A welding torch's neck joins its power block to the contact tip's holder. It carries 350 A at 60% duty, shielding gas and a 3.5 mm wire liner.

Measured from the block's lower mouth:
- Socket: 16.03 mm across, 32 mm deep, slit and drawn shut by screws near the mouth.
- A 3 mm key pin crosses the socket's wall 30 mm up, on the side away from the neck's lean.
- An O-ring of 16 × 1.5 mm sits 25 mm up; the neck is pushed through it.
- The tip holder's shoulder lies 148 mm down and 10.3 mm off the axis, leaning 22°. Its spigot, 9.9 mm across and 10 mm long, is brazed in.
- An insulating sleeve of 16 mm bore must slide over the neck.
- A knock of 30 N can act 213 mm down.

Needed: 1,000 a year, plus spares.

One copper tube carries current, gas and wire together. At 16 mm outside and 10 mm inside it has 122 mm² of metal, so 350 A is 2.9 A/mm². The bore leaves room for gas round the liner.

The knock makes 30 × 0.213 = 6.4 N m at the socket and about 19 MPa in the tube, which half-hard copper stands easily. Brazing softens the tube from its lower end up, but even soft copper yields only at about 50 MPa.

A straight length of 139 mm leads to a single 22° bend of R80, five times the diameter, so the sleeve and liner pass. The last 12 mm are straight for the holder's spigot.

A 3.03 mm slot, sawn 4 mm into the upper end, fits over the key pin. A 0.8 mm chamfer and 30° ramps at the slot's ends keep its edges from cutting the O-ring. The slot goes through both walls, so the neck could be fitted half a turn wrong, which is plain to see.

The part in build123d (millimetres):

```python
"""Torch neck. z points up along the socket's axis: the block's lower mouth is at z = -303 and the neck's upper end at z = -271. It leans toward +x."""

import math
from itertools import groupby
from typing import NamedTuple
from build123d import *

X, Y, Z = Vector(1, 0, 0), Vector(0, 1, 0), Vector(0, 0, 1)


def sin(angle):
    return math.sin(math.radians(angle))


def cos(angle):
    return math.cos(math.radians(angle))


def tan(angle):
    return math.tan(math.radians(angle))


def polar(radius, angle, about=(0, 0)):
    return about[0] + radius * cos(angle), about[1] + radius * sin(angle)


LEAD = 0.5  # lead-in chamfer
PITCH = {3: 0.5, 4: 0.7, 5: 0.8, 6: 1, 8: 1.25, 10: 1.5, 12: 1.75}
CORE = {3: 2.5, 4: 3.3, 5: 4.2, 6: 5, 8: 6.8, 10: 8.5, 12: 10.2}
DOWEL_SLACK = 0.5  # each way, along a dowel's slot
NECK_KEY = 3
NECK_Z, NECK_D, NECK_WALL, NECK_RUN, NECK_R, NECK_ANGLE = -271, 16, 3, (139, 12), 80, 22


def at(way, level, a=0, b=0, turn=0):
    """A place that looks along way, at level on that axis and at (a, b) on the other two."""
    origin = (level, a, b) if way.X else (a, level, b) if way.Y else (a, b, level)
    return Location(Plane(origin, x_dir=Y if way.X else X, z_dir=way)) * Rot(0, 0, turn)


def sketch_plane(axis, level):
    return Plane.YZ.offset(level) if axis.X else Plane.XZ.offset(-level) if axis.Y else Plane.XY.offset(level)


def corners(points):
    """The circles that round the corners (a, b, radius) of an anticlockwise polygon."""
    circles = []
    for before, (a, b, radius), after in zip(points[-1:] + points, points, points[1:] + points[:1]):
        corner = Vector(a, b)
        back, on = (Vector(*before[:2]) - corner).normalized(), (Vector(*after[:2]) - corner).normalized()
        centre = corner + (back + on) * (radius / abs(on.cross(back).Z))
        circles.append((centre.X, centre.Y, math.copysign(radius, on.cross(back).Z)))
    return circles


def oblong(a0, a1, b0, b1, radius=0):
    return corners([(a0, b0, radius), (a1, b0, radius), (a1, b1, radius), (a0, b1, radius)])


def outline(circles, inset=0):
    """A sketch of tangents and arcs, anticlockwise round circles (a, b, radius); a negative radius is a hollow."""
    rounds = [(Vector(a, b), radius - inset) for a, b, radius in circles]
    with BuildSketch() as sketch:
        if len(rounds) == 1:
            with Locations(rounds[0][0]):
                Circle(rounds[0][1])
        else:
            pairs = list(zip(rounds, rounds[1:] + rounds[:1]))
            normals = [(q - p).normalized().rotate(Axis.Z, -math.degrees(math.acos((r - s) / (q - p).length))) for (p, r), (q, s) in pairs]
            with BuildLine():
                for ((p, r), (q, s)), normal, following in zip(pairs, normals, normals[1:] + normals[:1]):
                    Line(p + normal * r, q + normal * s)
                    if s:
                        TangentArc(q + normal * s, q + following * s, tangent=Z.cross(normal))
            make_face()
    return sketch.sketch


def slab(circles, axis, start, end, draft=0, edge=0, inset=0):
    """An outline drawn out along an axis; it narrows by draft, and edge rounds its far end."""
    with BuildPart() as solid:
        foot, top = sketch_plane(axis, start), sketch_plane(axis, end)
        if draft:
            loft([foot * outline(circles, inset), top * outline(circles, inset + abs(end - start) * tan(draft))], ruled=True)
        else:
            extrude(foot * outline(circles, inset), end - start, dir=axis)
        if edge:
            fillet(solid.edges().group_by(Axis((0, 0, 0), axis * (end - start)))[-1], edge)
    return solid.part


def spun(profile, place=Location()):
    """A solid of revolution about the z of place, from points (diameter, z) or (diameter, z, corner radius)."""
    points = [(p[0] / 2, p[1], p[2] if len(p) > 2 else 0) for p in profile]
    if sum(p[0] * q[1] - p[1] * q[0] for p, q in zip(points, points[1:] + points[:1])) < 0:
        points.reverse()
    with BuildPart() as solid:
        revolve(place * (Plane.XZ * outline(corners(points))), Axis(place))
    return solid.part


def rod(d, start, end, place=Location(), bore=0):
    return spun([(bore, start), (d, start), (d, end), (bore, end)], place)


def cut_away(*solids):
    add(list(solids), mode=Mode.SUBTRACT)


class Cut(NamedTuple):
    """A machined feature, sunk by depth from each of its places. core: the hole that is there before."""

    name: str
    kind: str  # face, back face, pocket, bore, seat, counterbore, drill, ream, tap, slit, slot
    places: list
    size: float | tuple
    depth: float
    core: float = 0
    through: bool = False


POCKET_R = 10


def drill_depth(cut):
    """A blind thread's core hole runs on for the tap's lead."""
    return cut.depth + (0 if cut.through else 2.5 * PITCH[cut.size])


def cutter(cut):
    d, depth = cut.size, cut.depth
    if isinstance(d, tuple):
        return slab(oblong(-d[0] / 2, d[0] / 2, -d[1] / 2, d[1] / 2, POCKET_R), Z, 0, -depth)
    if cut.kind == "slit":  # from its root, along x and out of the piece
        return slab(oblong(0, d, -d / 2, d / 2), Z, 0, -depth)
    if cut.kind == "slot":
        return slab([(x, 0, d / 2) for x in (-DOWEL_SLACK, DOWEL_SLACK)], Z, 0, -depth)
    if cut.kind == "seat":
        return spun([(0, 0), (d + 2 * LEAD, 0), (d, -LEAD), (d, -depth), (0, -depth)])
    if cut.kind == "drill" and not cut.through:
        return spun([(0, 0), (d, 0), (d, -depth), (0, -depth - 0.3 * d)])
    if cut.kind == "tap" and not cut.through:
        return spun([(0, 0.02), (d, 0.02), (d, -depth), (CORE[d], -depth), (CORE[d], -drill_depth(cut)), (0, -drill_depth(cut) - CORE[d] / 2 * tan(20))])
    return rod(d, 0, -depth)


def machine(cuts):
    """Cuts the features from the part that is being built, side by side."""
    for _, batch in groupby(cuts, lambda cut: cut.places[0].z_axis.direction):
        cut_away(*[place * tool for cut in batch for tool in [cutter(cut)] for place in cut.places])


NECK_SLOT, NECK_SLOT_Z = NECK_KEY + 0.03, NECK_Z - 4
NECK_LEAD, NECK_RAMP = 0.8, 30  # a chamfer on the tube's ends and a ramp at each end of the slot's floor lead it through the O-ring
NECK_CUTS = [Cut("slot for the key pin", "slit", [at(Y, NECK_SLOT / 2, 0, NECK_SLOT_Z, -90)], NECK_D + 2, NECK_SLOT),
             *[Cut("ramp for the O-ring", "slit", [at(Y, NECK_SLOT / 2, side * (NECK_D / 2 - NECK_LEAD), NECK_SLOT_Z, side * (90 - NECK_RAMP) - 90)], NECK_D + 2, NECK_SLOT) for side in (-1, 1)]]


def neck_tube(d, bore, top):
    with BuildPart() as neck:
        with BuildLine(Plane.XZ):
            first = Line((0, top), (0, NECK_Z - NECK_RUN[0]))
            bow = TangentArc(first @ 1, polar(NECK_R, 180 + NECK_ANGLE, (NECK_R, NECK_Z - NECK_RUN[0])), tangent=first % 1)
            Line(bow @ 1, bow @ 1 + (bow % 1) * NECK_RUN[1])
        with BuildSketch(Plane.XY.offset(top)):
            Circle(d / 2)
            Circle(bore / 2, mode=Mode.SUBTRACT)
        sweep()
    return neck.part


with BuildPart() as neck:
    add(neck_tube(NECK_D, NECK_D - 2 * NECK_WALL, NECK_Z))
    chamfer([end.outer_wire().edge() for end in neck.faces().filter_by(GeomType.PLANE)], NECK_LEAD)
    machine(NECK_CUTS)

result = neck.part
```
